A mains transformer's coil is wound on this part. Afterwards the core sheets are laced through it from both ends.

The core's centre leg is 50 x 68 mm with sharp corners. The window on each side of it is 25 mm wide and 75 mm high. Windings and their insulation build up 19 mm outside the part, and a 1.5 mm thick cheek fits round each of its ends.

The first winding is 1.25 mm enamelled copper wire, pulled tight round the corners. It stands at up to 242 V (220 V plus 10%) against the earthed core. The finished unit is dipped in varnish and runs all day; a cut-out on the outside of the coil opens at 110 °C.

Quantity: 200 a year.

This part has to keep its shape under tight wire, insulate the winding from the core and let sheets slide through. Glass cloth wound on a mandrel with class F (155 °C) epoxy resin, and cured there, does all three, stands the coil's heat and needs no mould.

- **Bore:** 51 x 69 mm, so the leg has 0.5 mm on every side while its sheets are laced in. The 1 mm corner radius still clears the leg's sharp corners.
- **Wall:** 1.5 mm. With the 0.5 mm of play and 19 mm of coil, it leaves 25 - 0.5 - 1.5 - 19 = 4 mm to the outer leg.
- **Outer corners:** a 2.5 mm radius, twice the wire's diameter, spares the enamel a sharp bend.
- **Length:** 74.5 mm, which leaves 0.5 mm in the window's height. The tube runs through both cheeks, so they are located on it and no core sheet can catch on their edges.

The part in build123d (millimetres):

```python
"""Transformer tube, which the coil is wound on. It runs through both cheeks, along z from its lower end at z = 0."""

from collections import namedtuple
from build123d import *

Core = namedtuple("Core", "tongue stack gap bolt bolt_l screw foot layers")
MAINS = Core(50, 68, 0, 6, 90, 5, 28, dict(tube=1.5, primary=8, barrier=1, secondary=8, wrap=0.5, control=1.5))
FRAME_T = 2
FRAME_R = 2
CHEEK_T = 1.5
COIL_PLAY = 0.5
CORE_Z = FRAME_T + FRAME_R


def coil_span(core):
    """Foot and length of the winding tube."""
    return CORE_Z + core.tongue / 2, 1.5 * core.tongue - COIL_PLAY


def ring(core, inside, build, high):
    """A sleeve round the centre leg, starting this far outside the bore of the tube."""
    with BuildPart() as sleeve:
        with BuildSketch():
            for grow, mode in ((inside + build, Mode.ADD), (inside, Mode.SUBTRACT)):
                over = 2 * (COIL_PLAY + grow)
                RectangleRounded(core.tongue + over, core.stack + over, 1 + grow, mode=mode)
        extrude(amount=high)
    return sleeve.part


core = MAINS
name = "tube"
length = None

inside = sum(list(core.layers.values())[:list(core.layers).index(name)])

result = ring(core, inside, core.layers[name], length or coil_span(core)[1] - 2 * CHEEK_T * (name != "tube"))
```
